This is the front half of the cover round a serving robot's 500 mm square base with 95 mm corners; the rear half meets it on the centre line, and a band starts above it at a height of 305 mm. Brackets with M4 threads stand 247 mm from the centre: at a height of 58 mm, 87 mm either side on the front and 100 mm ahead on the flanks; at 232 mm, 120 mm either side and 136 mm ahead. A laser scanner 205 mm ahead of the centre looks out at a height of 190 mm and needs the half circle before it. A 90 mm wide camera looks 30 degrees down through the front at about 300 mm. The front wheels touch the floor 93 mm behind the front face; ramps reach 5 degrees and sills 7 mm. Shoes and mops hit it; 150 a year.

ABS sheet, 3 mm thick, survives shoes and mops without paint to chip. I cut it flat and bend it hot round the two corners, so it needs no mould. The screw holes are 5.5 mm for M4, because hot bends scatter.

At the foot of a ramp the front dips by 93 x tan 5 = 8 mm, and a sill may add 7. The lower edge at 28 mm clears both.

The scanner's slot is 32 mm high, from 175 to 207, and runs across the front and round 65 degrees of each corner. Its ends lie slightly behind the scanner, which therefore sees a little more than the half circle. A slot that long would let its edges sag together, so two 5 mm webs bridge it; each hides less than 2 degrees.

For the camera, a notch 104 wide and 21.6 deep opens the upper edge.

The part in build123d (millimetres):

```python
"""Front skirt."""

import math
from build123d import *

HALF = 250  # half the base's length and width
BASE_R = 95
SKIRT_T = 3
INNER = HALF - SKIRT_T
SKIRT_Z = 28
BAND_Z = 305
SEAM = 0.4
GRIP_R = 8
SCAN_Z, SCAN_H, SCAN_ANGLE = 175, 32, 25  # the scanner's slot ends this many degrees short of each corner's far end
SCAN_WEB, SCAN_WEB_X = 5, 146  # two webs keep the slot's edges apart
SKIRT_SCREW_Z = (58, 232)
EYE_W = 104
EYE_H = 22
CLEAR = {3: 3.4, 4: 4.5, 5: 5.5, 6: 6.6, 8: 9}
FLOOR_END = 97
TAB_W = 20
TAB_SIDE_Y = 100
TAB_END_X = FLOOR_END - TAB_W / 2
SUPPORT_END_X, SUPPORT_SIDE_Y = 120, 136


def four(x, y):
    return [(-x, -y), (x, -y), (-x, y), (x, y)]


def facing(point, way):
    """A place whose z points the given way."""
    return Location(Plane(point, z_dir=way))


SUPPORTS = [Pos(x, y) * Rot(0, 0, math.copysign(90, y)) for x, y in four(SUPPORT_END_X, INNER)] + [Pos(x, y) * Rot(0, 0, 180 * (x < 0)) for x, y in four(INNER, SUPPORT_SIDE_Y)]
TABS = [Pos(x, y) * Rot(0, 0, math.copysign(90, y)) for x, y in four(TAB_END_X, INNER)] + [Pos(x, y) * Rot(0, 0, 180 * (x < 0)) for x, y in four(INNER, TAB_SIDE_Y)]


def half_ring(seam):
    """Plan of one half of the skirt or the band."""
    with BuildSketch() as plan:
        RectangleRounded(2 * HALF, 2 * HALF, BASE_R)
        RectangleRounded(2 * INNER, 2 * INNER, BASE_R - SKIRT_T, mode=Mode.SUBTRACT)
        with Locations((0, seam / 2)):
            Rectangle(3 * HALF, 2 * HALF, align=(Align.CENTER, Align.MIN), mode=Mode.INTERSECT)
    return plan.sketch


END_FACE = Plane((0, HALF, 0), x_dir=(-1, 0, 0), z_dir=(0, 1, 0))  # seen from outside


def plain_skirt():
    with BuildPart() as skirt:
        extrude(Pos(0, 0, SKIRT_Z) * half_ring(SEAM), amount=BAND_Z - SEAM - SKIRT_Z, dir=(0, 0, 1))
        for places, z in zip((TABS, SUPPORTS), SKIRT_SCREW_Z):
            with Locations([place * facing((0, 0, z), (1, 0, 0)) for place in places if place.position.Y > 0]):
                Hole(CLEAR[5] / 2, 2 * SKIRT_T)  # wide, for the bent sheet's scatter
    return skirt.part


centre, reach = HALF - BASE_R, 2 * BASE_R
x, y = centre + reach * math.cos(math.radians(SCAN_ANGLE)), centre + reach * math.sin(math.radians(SCAN_ANGLE))
with BuildPart() as skirt:
    add(plain_skirt())
    with BuildSketch(Plane.XY.offset(SCAN_Z)):  # the laser scanner looks out here
        Polygon((centre, centre), (x, y), (x, x), (-x, x), (-x, y), (-centre, centre), align=None)
        with Locations([(side * SCAN_WEB_X, HALF) for side in (-1, 1)]):
            Rectangle(SCAN_WEB, 4 * SKIRT_T, mode=Mode.SUBTRACT)
    extrude(amount=SCAN_H, mode=Mode.SUBTRACT)
    with BuildSketch(END_FACE):  # the base camera looks down through here
        with Locations((0, BAND_Z)):
            RectangleRounded(EYE_W, 2 * EYE_H, GRIP_R)
    extrude(amount=-SKIRT_T, mode=Mode.SUBTRACT)

result = skirt.part
```
